We need the underside of a small round housing that carries a satellite receiver on top of a drone's mast. Datum: the centre of its lower face.

- Below, a 20 mm disc of double-sided foam tape is its only support, so it needs a flat area there.
- Above sits a round circuit board, 58 mm across and 1.6 mm thick, with three 2.4 mm holes at radius 24, one of them on the +x axis. Solder joints underneath need 1.5 mm.
- A cover 66 mm across closes on the rim. Three 2.2 mm thread-forming screws, 9.5 long, come from below through this part and the board, and need at least 4 mm in the cover.
- The board's lead plugs in from below at x = −15 and needs a 7 × 12 mm opening.
- Full sun, dry weather, and as light as practical.
- 2,000 a year.

Sunlight decides the material: ASA keeps its colour and toughness outdoors, and moulding gives a thin shell at low weight.

The part is a shallow dish, 66 mm across and 3.5 high, with a 1.5 mm floor that is flat outside for the tape. Three 5 mm pillars rise from the floor to the rim's height. They carry the board 2 mm above the floor, clear of its solder joints, and put the screws' clamping force straight through board and cover instead of bending the floor.

The holes are 2.4 mm, so the screws pass freely and bite only in the cover. After 3.5 mm of base and 1.6 of board, 4.4 mm of screw remains for it.

The lead's opening is 8 × 13 mm. Its inner edge is at x = −11, just outside the tape's 10 mm radius, so the plug can be pulled without disturbing the bond.

The outer edge slopes in toward the bottom, so the dish leaves a mould parted at its rim.

The part in build123d (millimetres):

```python
"""Puck base."""

import math
from build123d import *

TAPPING_CLEAR = 2.4
PUCK_D = 66
PUCK_SPLIT = 3.5
PUCK_WALL = 1.5
PUCK_CIRCLE = 24
PUCK_SOCKET_X = -15


def turned(x, y, angle):
    c, s = math.cos(math.radians(angle)), math.sin(math.radians(angle))
    return x * c - y * s, x * s + y * c


def ring(radius, count, start=0):
    return [turned(radius, 0, start + 360 * k / count) for k in range(count)]


def half_section(points):
    with BuildSketch(Plane.XZ) as section:
        with BuildLine():
            Polyline(*points, close=True)
        make_face()
    return section.sketch


def circles(places, d, z=0):
    with BuildSketch(Plane.XY.offset(z)) as sketch:
        with Locations(*places):
            Circle(d / 2)
    return sketch.sketch


PUCK_SCREWS = ring(PUCK_CIRCLE, 3)

rim = PUCK_D / 2
with BuildPart() as base:
    revolve(half_section([(0, 0), (rim - 2, 0), (rim - 0.2, 1.8), (rim, PUCK_SPLIT), (rim - PUCK_WALL, PUCK_SPLIT), (rim - 2.6, PUCK_WALL), (0, PUCK_WALL)]), Axis.Z)
    extrude(circles(PUCK_SCREWS, 5, PUCK_WALL), PUCK_SPLIT - PUCK_WALL)
    with Locations(*PUCK_SCREWS):
        Hole(TAPPING_CLEAR / 2)
    with BuildSketch():
        with Locations((PUCK_SOCKET_X, 0)):
            RectangleRounded(8, 13, 1)  # for the JST GH 6 plug
    extrude(amount=PUCK_WALL, mode=Mode.SUBTRACT)

result = base.part
```
